Chassis behind a toy's gearbox. Datum: ring centre, x right, y back, z up.

- Gearbox face at y = 11.1: holes 3 mm deep at x = 0, 2.35 mm wide at z = 7.3 and 2.95 mm at z = −7.3. Between them a plate, 15 x 7.4 mm, stands 0.4 mm proud.
- Battery holder, 52 x 24.5 x 12 mm, 28 g, loaded from behind.
- Lid seam at y = 25. The lid's loops, 5 mm wide inside, lie at z = ±9.9 and reach 2.4 mm forward at x = ±30.2 above, 5.2 mm at x = ±24 below. One push must not free it.
- Side pieces at x = ±39: slots 3.9 x 3.7 mm at y = 19, z = 0, with catching faces at x = ±46.5. A tab on the right one reaches in to x = 33.3, at y = 10.2 to 13.9 and z = 7.2 to 9.2.
- Panel post at x = −15.3, y = 21: tenon 4 x 4.3 mm down to z = 8.3, and prongs 7.2 mm apart that catch at z = 11.3.
- Charging socket's fork: x = 14.3, z = −14.2, catching 6 mm in front of y = 21.
- Rear legs: 4.4 mm balls at (±35.4, 27.5, −13.4).
- 200,000 a year.

So many neighbours meet here that one moulding is cheaper than a frame with brackets. I make it in ABS as a box open to the rear, with 1.5 mm walls. Holder, lid and leg balls all come from that side, so the tool opens the same way. It parts at y = 21, where the side forks and the hangers end. Only the post's pocket runs across the pull, and it gets the single slide.

Two pins of different diameter locate the deck on the gearbox, so it goes on one way up only. Barbed forks at the sides tie it into the ring.

For the lid, the upper catches stand on thin arms cut free by slits. Each has a press pad, and both pads, 60 mm apart, must go down together. Ears on the pads land on the roof after 0.8 mm, which limits the bending. The lower catches have sloping backs and let go when the lid is pulled.

Each leg socket has a springy floor, 1.1 mm thick, that grips the ball.

The model, in build123d:

```python
"""Deck."""

import math
from build123d import *

WALL = 1.3
DRAFT = 0.75  # degrees
PLAY = 0.2
ON_STEEL = 0.02
PRELOAD, DIMPLE = 0.2, 0.15  # how far a ball or pin spreads the jaws that hold it, and how deep it lies in each
SEAM = 0.05  # gap between pieces that are clipped together
LEAD_IN = 0.3
BARB = 0.45
BARB_BACK = 60  # degrees: hooks that no finger reaches let go over this slope when the kit is rebuilt
SLIT = 1.1  # of split pegs, forks and jaws
GROOVE_W, GROOVE_DEEP = 0.6, 0.3  # panel lines
FAR = 70  # beyond every piece
COVER_DEPTH = 11.1
PLATE = (-7.5, 7.5, -3.7, 3.7)
PLATE_H = 0.4
DECK_PINS, DECK_PIN_L = ((7.3, 2.2), (-7.3, 2.8)), 3  # height and diameter: they go together one way only
SEAM_X = 39
SEAM_Y = 25
THUMB, THUMB_X = (10.2, 13.9, 7.2, 9.2), 33.3  # tab of the right segment that lies in the deck's corner
BOX_X = (45.2, 49.5, 54)
REAR_TRACK_W = 2.6
LOOPS_X, LOOP_REACH, LOOP_W, LOOP_Z, DETENT_BACK = {1: 30.2, -1: 24}, {1: 2.4, -1: 5.2}, 7.2, 9.9, 0.8  # above and below
CATCH_W, PRESS_PAD_W, PRESS_PAD_L, PRESS_PAD_Z = {1: 3, -1: 4.6}, 5.8, 1.8, (10.8, 12.3)  # a fingertip presses the pad in front of each upper loop
PRESS_EARS_W, PRESS_TRAVEL = 10.8, 0.8  # the pad's ears land on the deck's roof before its arm is overbent
COCKPIT_R = 7.3
DECK_Y, DECK_PART_Y, DECK_HALF, DECK_WALL, DECK_CORNER = COVER_DEPTH + SEAM, 21, 9.7, 1.5, 2.2
TONGUE = [(-24, 24), (24, 24), (24, 30), (14, 38.5), (-14, 38.5), (-24, 30)]
DECK_SLIT_Y, DECK_SLIT_W, CATCH_ARM_T, DECK_LINE_X = 15.1, 1.3, 1, 13
DECK_ARM, DECK_ARM_Y = (31.5, SEAM_X - 0.2, -6.6, 6.6), 6
DECK_BOSS, DECK_BOSS_H, DECK_BOSS_POCKET = (25.5, 32, -3.5, 3.5, 1), 0.8, (27, 30.4, -1.5, 1.5)
LEAD_NOTCH_X, LEAD_NOTCH_Y = (-31.5, -28.5), 21.5  # in the floor, open to the rim
CLIP_W, CLIP_T, CLIP_NOSE = 3.8, 1.25, 1.8
STUD_D, STUD_H, STUD_SLOT = 4.2, 6.5, 1.3
HANGER_X, HANGER_W, HANGER_T, HANGER_Z, HANGER_FORK_T, HANGER_FORK_H = 14.3, 6.2, 6, -14.2, 1.1, 4
HOLDER_L = 52
HOLDER_H = 12
HOLDER_Z = -6.2
RAIL_X = 18
STRUT_X = -15.3
STRUT_T = 4
BLOCK_TOP = 16.4
WEB_HALF = 3.55
WEB_Z = 11.3
PRONG_T = 1
TENON_HALF, TENON_Z = 2.15, 8.3  # between the prongs, down through the deck's roof
BALL_D = 4.4
SOCKET_HALF, SOCKET_PARTING, SOCKET_FRONT, SOCKET_SIDE = 3.5, 3.6, 1.2, 0.6
JAW_L, JAW_T, JAW_HALF = 8.5, 1.1, (BALL_D - PRELOAD) / 2 - DIMPLE
REAR_BALL = (35.4, 27.5, -13.4)


def spot(axis, u, v, at):
    return Vector({"x": (at, u, v), "y": (u, at, v), "z": (u, v, at)}[axis])


def rect(u0, u1, v0, v1, r=0):
    return [(u0, v0, r), (u1, v0, r), (u1, v1, r), (u0, v1, r)]


def flipped(outline, across=1, along=1):
    return [(across * u, along * v, *r) for u, v, *r in outline]


def section(axis, outline, at, inset=0):
    """The wire of an outline of (u, v) or (u, v, corner radius) across an axis, moved inward by inset."""
    points = [Vector(p[0], p[1]) for p in outline]
    hand = math.copysign(1, sum(a.cross(b).Z for a, b in zip(points, points[1:] + points[:1])))
    corners = []
    for k, point in enumerate(points):
        come, go = (point - points[k - 1]).normalized(), (points[(k + 1) % len(points)] - point).normalized()
        left, right = (Vector(-d.Y, d.X) * hand for d in (come, go))
        tip = point + (left + right) * (inset / (1 + left.dot(right)))
        if len(outline[k]) < 3 or not outline[k][2]:
            corners.append([tip])
            continue
        turn = math.atan2(come.cross(go).Z * hand, come.dot(go))
        r = max(outline[k][2] - math.copysign(1, turn) * inset, 0.2)
        run = r * math.tan(abs(turn) / 2)
        corners.append([tip - come * run, tip + (go - come).normalized() * (r / math.cos(turn / 2) - r), tip + go * run])
    corners = [[spot(axis, p.X, p.Y, at) for p in corner] for corner in corners]
    edges = []
    for corner, following in zip(corners, corners[1:] + corners[:1]):
        edges += [Edge.make_three_point_arc(*corner)] if len(corner) == 3 else []
        edges.append(Edge.make_line(corner[-1], following[0]))
    return Wire(edges)


def far_edges(solid, axis, end):
    return [e for e in solid.edges() if all(abs(tuple(e @ t)["xyz".index(axis)] - end) < 1e-4 for t in (0, 0.5, 1))]


def drafted(axis, outline, start, end, draft=DRAFT, inset=0, edge=0):
    """An outline extruded along an axis. It narrows by the draft toward its end, whose edge may be rounded."""
    taper = abs(end - start) * math.tan(math.radians(draft))
    solid = Solid.make_loft([section(axis, outline, start, inset), section(axis, outline, end, inset + taper)], ruled=True)
    return solid.fillet(edge, far_edges(solid, axis, end)) if edge > 0 else solid


def both_ways(axis, outline, middle, reach, draft=DRAFT):
    """The same to both sides of a parting plane."""
    taper = reach * math.tan(math.radians(draft))
    return Solid.make_loft([section(axis, outline, middle + k * reach, abs(k) * taper) for k in (-1, 0, 1)], ruled=True)


def rod(axis, centre, d, start, end, draft=DRAFT, lead_in=0):
    """A round pin, boss or hole along an axis, which narrows toward its end."""
    plane, length = Plane(spot(axis, *centre, start), z_dir=spot(axis, 0, 0, end - start)), abs(end - start)
    solid = Solid.make_cone(d / 2, d / 2 - length * math.tan(math.radians(draft)), length, plane) if draft else Solid.make_cylinder(d / 2, length, plane)
    return solid.chamfer(lead_in, None, far_edges(solid, axis, end)) if lead_in else solid


def mortise(axis, outline, start, end):
    """A seat for a tenon or fork, with a lead-in at its mouth; the outline is that of its far end."""
    grow = abs(end - start) * math.tan(math.radians(0.5))
    return drafted(axis, outline, start, end, 0.5, -grow).fuse(drafted(axis, outline, start, start + math.copysign(LEAD_IN + 0.1, end - start), 45, -grow - LEAD_IN))


def barb_run(barb):
    return barb / math.tan(math.radians(BARB_BACK))


def prong(root, catch, inner, outer, barb=BARB, nose=CLIP_NOSE):
    """The outline of a springy arm as (along, across). The barb stands on its outer face, and its back begins at catch."""
    along, out = math.copysign(1, catch - root), math.copysign(1, outer - inner)
    crest, tip = catch + along * barb_run(barb), catch + along * nose
    return [(root, inner), (tip - along * nose / 2, inner), (tip, inner + out * 0.15), (tip, outer - out * 0.2), (crest + along * 0.3, outer + out * barb), (crest, outer + out * barb), (catch, outer), (root, outer)]


def block(x0, x1, y0, y1, z0, z1):
    return Solid.make_box(abs(x1 - x0), abs(y1 - y0), abs(z1 - z0), Plane((min(x0, x1), min(y0, y1), min(z0, z1))))


def ball(centre, d):
    return Pos(*centre) * Solid.make_sphere(d / 2)


def cut(*tools):
    add(list(tools), mode=Mode.SUBTRACT)


def loop_catch(width, reach, back=0):
    """The ramp that a loop rides over, and the step that it drops behind; with a sloping back it is a detent."""
    step, top = reach - SEAM, BARB + SEAM
    outline = [(0.2, -0.7), (0.2, -0.2), (step - back - 0.7, top), (step - back, top), *[(step, SEAM)] * (back > 0), (step, -0.7)]
    return both_ways("y", outline, 0, width / 2, 0)


def socket_pocket():
    """The room between a socket's jaws, and the slits in its sides that free the lower one. A rib under the roof stops the ball at its dimples."""
    half, beyond = (BALL_D + PLAY) / 2, SOCKET_HALF + 0.5
    right = [(beyond, -JAW_HALF), (beyond, SLIT - JAW_HALF), (half, SLIT - JAW_HALF), (half, JAW_HALF)]
    rib = drafted("x", rect(-WALL / 2, WALL / 2, SLIT - JAW_HALF, SOCKET_HALF), -JAW_L - 0.1, -BALL_D / 2 - SEAM)
    return drafted("x", right + flipped(right, -1)[::-1], SOCKET_FRONT, -JAW_L, 0.5, -0.01).cut(rib)


def ball_socket(rise, parting=SOCKET_PARTING):
    """A square socket that opens along +x, with the ball's centre at the origin. The ball lies in a dimple of the roof and in one of the
    lower jaw. That is the whole floor, a leaf that presses it with 1.5 N and stays under 10 MPa."""
    outline = rect(-SOCKET_HALF, SOCKET_HALF, -JAW_HALF - JAW_T - 0.05, rise)
    with BuildPart() as socket:
        add([drafted("x", outline, -parting, end) for end in (SOCKET_FRONT, -JAW_L - WALL)])
        cut(socket_pocket(), block(SOCKET_SIDE, 4, -4, 4, 0.1 - JAW_HALF, JAW_HALF - 0.1))
        Sphere((BALL_D - PRELOAD) / 2, rotation=(90, 0, 0), mode=Mode.SUBTRACT)
    return socket.part


def socket_place(centre, side, angle):
    return Pos(side * centre[0], centre[1], centre[2]) * Rot(0, 0, angle)


def clip_span(grow=0):
    return DECK_PART_Y - CLIP_W - grow, DECK_PART_Y + grow


def ring_latches():
    """Where the rear segment's loops lie on the deck: above (1) over catches that are pushed down, below (-1) over detents."""
    return [(up, Plane((k * x, SEAM_Y, up * LOOP_Z), x_dir=(0, -1, 0), z_dir=(0, 0, up)).location) for up, x in LOOPS_X.items() for k in (1, -1)]


def cockpit(start, end, inset=0):
    """Half of the cockpit under the battery module."""
    below = both_ways("y", rect(-FAR, FAR, -FAR, -DECK_HALF + (-0.2 if inset else 0.6)), SEAM_Y, 2 * COCKPIT_R)
    return ball((0, SEAM_Y, -DECK_HALF), 2 * (COCKPIT_R - inset)) & below & block(-FAR, FAR, start, end, -FAR, 0)


def tongue():
    """The deck's top reaches back into the rear segment; its sides have draft."""
    return [(x + math.copysign(0.1, x) * (y < SEAM_Y), y) for x, y in TONGUE]


def thumb_notch(grow=0):
    return drafted("y", rect(THUMB_X - 0.8, FAR, DECK_ARM[3], 12), THUMB[1] + PLAY + grow, 0, -0.5, -grow)


def deck_room(inset=DECK_WALL):
    room = drafted("y", rect(-SEAM_X, SEAM_X, -DECK_HALF, DECK_HALF, DECK_CORNER), DECK_Y + inset, TONGUE[3][1] + 1, -0.5, inset + 0.15)
    arms = [drafted("y", flipped(rect(*DECK_ARM), k), DECK_Y + inset + 0.1, DECK_ARM_Y + inset, 0.5, inset + 0.2) for k in (1, -1)]
    return room.cut(thumb_notch(inset)).fuse(*arms)


def deck_slits():
    """They free and thin the arms that carry the upper catches."""
    outer, low, under = LOOP_W / 2 + 0.7, DECK_HALF - 2.2, DECK_HALF - CATCH_ARM_T - 0.1
    inner, top = outer - DECK_SLIT_W, DECK_HALF + SEAM
    around = [(-outer, low), (outer, low), (outer, top), (inner, top), (inner, under), (-inner, under), (-inner, top), (-outer, top)]
    return [drafted("y", [(k * LOOPS_X[1] + u, z) for u, z in around], DECK_SLIT_Y, SEAM_Y, -0.5) for k in (1, -1)]


def lead_notch():
    """The cell holder's leads are laid in here from behind, and the lid shuts it."""
    return drafted("y", rect(*LEAD_NOTCH_X, -DECK_HALF - 0.3, DECK_WALL + 0.5 - DECK_HALF), LEAD_NOTCH_Y, SEAM_Y, -0.5)


def hanger_hole(side):
    half_w, half_h = SLIT / 2 + HANGER_FORK_T + SEAM, HANGER_FORK_H / 2 + ON_STEEL
    return mortise("y", rect(side * HANGER_X - half_w, side * HANGER_X + half_w, HANGER_Z - half_h, HANGER_Z + half_h), DECK_PART_Y, DECK_PART_Y - HANGER_T)


def tenon_pocket():
    """Takes the panel post's tenon; a slide forms it."""
    return mortise("z", rect(STRUT_X - STRUT_T / 2 - SEAM, STRUT_X + STRUT_T / 2 + SEAM, DECK_PART_Y - TENON_HALF - ON_STEEL, DECK_PART_Y + TENON_HALF + ON_STEEL), BLOCK_TOP, TENON_Z - LEAD_IN)


outline, back = rect(SEAM - SEAM_X, SEAM_X - SEAM, -DECK_HALF, DECK_HALF, DECK_CORNER), SEAM_Y - SEAM
inside, skin = DECK_Y + DECK_WALL / 2, DECK_HALF - 0.6
with BuildPart() as deck:
    add(drafted("y", outline, DECK_PART_Y, DECK_Y))
    add(drafted("y", outline, DECK_PART_Y, TONGUE[3][1]) & block(-FAR, FAR, 0, back, -FAR, FAR).fuse(drafted("z", tongue(), DECK_HALF - 3, 12, 0)))
    cut(thumb_notch())
    add([drafted("y", flipped(rect(*DECK_ARM, 0.8), k), DECK_Y + 0.5, DECK_ARM_Y, inset=0.1) for k in (1, -1)])
    add([drafted("y", flipped(rect(*DECK_BOSS), k), DECK_Y + 0.5, DECK_Y - DECK_BOSS_H) for k in (1, -1)])
    cut(deck_room(), lead_notch(), *[drafted("y", flipped(rect(*DECK_BOSS_POCKET), k), DECK_Y - DECK_BOSS_H, DECK_Y + GROOVE_DEEP) for k in (1, -1)])
    # Toward the gearbox: a recess and two pins that carry the deck; the closed ring keeps them in
    cut(drafted("y", rect(*PLATE), DECK_Y, DECK_Y + PLATE_H, inset=-0.1))
    add([rod("y", (0, z), d, inside, COVER_DEPTH - DECK_PIN_L, 0, LEAD_IN) for z, d in DECK_PINS])
    for k in (1, -1):
        # Rails and fins round the cell holder
        add(drafted("y", rect(k * RAIL_X - 0.6, k * RAIL_X + 0.6, -skin, HOLDER_Z), inside, back, 0.5))
        add(drafted("y", rect(k * RAIL_X - 0.6, k * RAIL_X + 0.6, HOLDER_Z + HOLDER_H + SEAM, skin), inside, back, 0.5))
        add(drafted("y", rect(k * (HOLDER_L / 2 + SEAM), k * (HOLDER_L / 2 + WALL), -skin, -3), inside, back, 0.5))
        # Forks for the side segments
        arm = prong(SEAM_X - 1, BOX_X[0] + WALL, SLIT / 2, SLIT / 2 + CLIP_T)
        add([drafted("y", flipped(arm, k, up), *reversed(clip_span()), 0.5) for up in (1, -1)])
        # Hangers for the charging socket, and sockets for the rear legs
        add(drafted("y", rect(k * HANGER_X - HANGER_W / 2, k * HANGER_X + HANGER_W / 2, HANGER_Z - HANGER_FORK_H / 2 - DECK_WALL, -skin, 0.8), DECK_PART_Y, DECK_PART_Y - HANGER_T))
        cut(hanger_hole(k))
        x, y, z = REAR_BALL
        add(socket_place(REAR_BALL, k, 90) * ball_socket(-DECK_HALF - z - 0.2, y - DECK_PART_Y))
        add(both_ways("y", rect(k * x - SOCKET_HALF + 0.2, k * x + SOCKET_HALF - 0.2, z + BALL_D / 2 + 0.3, 1 - DECK_HALF), DECK_PART_Y, back - DECK_PART_Y))
    cut(*deck_slits())
    cut(*[both_ways("y", rect(x, x + GROOVE_W - 0.1, DECK_HALF - GROOVE_DEEP, 12), DECK_PART_Y, 20, -0.6) for x in (DECK_LINE_X, DECK_LINE_X + REAR_TRACK_W)])
    cut(*[drafted("y", rect(-x - GROOVE_W + 0.1, -x, DECK_HALF - GROOVE_DEEP - 0.1, 12), SEAM_Y + 1, FAR, -0.6) for x in (DECK_LINE_X, DECK_LINE_X + REAR_TRACK_W)])
    add([place * loop_catch(CATCH_W[up], LOOP_REACH[up], DETENT_BACK * (up < 0)) for up, place in ring_latches()])
    # The press pads are arches, through which the steel reaches the catches
    outer, inner, (under, top) = PRESS_PAD_W / 2, CATCH_W[1] / 2 + PLAY, PRESS_PAD_Z
    ear, stop = PRESS_EARS_W / 2, DECK_HALF + PRESS_TRAVEL
    right = [(inner, under, 0), (inner, skin, 0), (outer, skin, 0), (outer, stop, 0), (ear, stop, 0), (ear, top, 0.6)]
    arch = right + flipped(right, -1)[::-1]
    add([drafted("y", [(k * LOOPS_X[1] + u, z, r) for u, z, r in arch], DECK_PART_Y, DECK_PART_Y - PRESS_PAD_L) for k in (1, -1)])
    add(cockpit(0, back))
    cut(cockpit(0, SEAM_Y + 1, WALL))
    # Split stud, and the block that takes the panel post
    add(rod("z", (0, DECK_PART_Y), STUD_D, skin, DECK_HALF + STUD_H, 0, LEAD_IN))
    cut(block(-STUD_SLOT / 2, STUD_SLOT / 2, 0, FAR, DECK_HALF + STUD_H / 2, FAR))
    for k in (1, -1):
        add(both_ways("y", rect(STRUT_X + k * (STRUT_T / 2 + SEAM), STRUT_X + k * (STRUT_T / 2 + SEAM + WALL), skin, BLOCK_TOP), DECK_PART_Y, WEB_HALF + PRONG_T))
    add(both_ways("y", rect(STRUT_X - STRUT_T / 2 - 0.5, STRUT_X + STRUT_T / 2 + 0.5, WEB_Z, BLOCK_TOP), DECK_PART_Y, WEB_HALF))
    cut(tenon_pocket())

result = deck.part
```
